- Closes the hand opening of a chamber that holds disinfectant. Cleaning staff take it off by hand.
- Datum: centre of the opening, on its sealing face.
- Opening: 120 x 60 mm, corners 12 mm, with a sealing edge 2.6 mm wide round it.
- Four bosses with M4 threads at (±68, ±27) stand 2 mm proud of that face.
- Gasket: 3 mm sponge, 129 x 69 mm outside, stuck to this part. Squeezed to 2 mm it pushes back with about 45 N.
- Liquid stands up to 51 mm above the opening's lower edge.
- Thumb screws, M4 x 8, with an 8 mm shoulder.
- Room: 36 mm above the centre, 39 mm below.
- Always wet inside. 300 a year.

Liquid stands against this piece all day, so I choose stainless steel 316. A flat plate does the job: laser-cut and tumbled, with no tooling and no corners to clean.

It measures 152 x 70 mm. That carries the whole gasket, covers the four bosses and leaves 5.5 mm of metal outside each hole. The cover stops on the bosses, so the gasket is always squeezed by 1 mm, however hard somebody turns the screws.

Stiffness sets the thickness. Between screws 136 mm apart, each half of the plate takes about 23 N from the gasket. At 2 mm thick it bows about 0.17 mm, which leaves over 0.8 mm of squeeze in the middle. The liquid adds less than 4 N.

The holes are 5 mm for M4, so the screws find their threads easily. Through 2 mm of sheet they still engage 6 mm.

CAD program (build123d, mm):

```python
"""Port cover. z = 0 is its inner face, which rests on the bosses, 2 mm outside the opening's sealing face; z looks outward."""

from build123d import *

CUT = Mode.SUBTRACT


def four(x, y, about=(0, 0)):
    return [(about[0] + i * x, about[1] + j * y) for j in (1, -1) for i in (1, -1)]


PORT_SCREWS = four(68, 27)
PORT_COVER = (152, 70)
PORT_COVER_T = 2


def holes(spots, d, about=(0, 0)):
    """Round holes in the sketch that is being drawn."""
    with Locations(*[(about[0] + x, about[1] + y) for x, y in spots]):
        Circle(d / 2, mode=CUT)


with BuildPart() as cover:
    with BuildSketch():
        RectangleRounded(*PORT_COVER, 8)
        holes(PORT_SCREWS, 5)
    extrude(amount=PORT_COVER_T)

result = cover.part
```
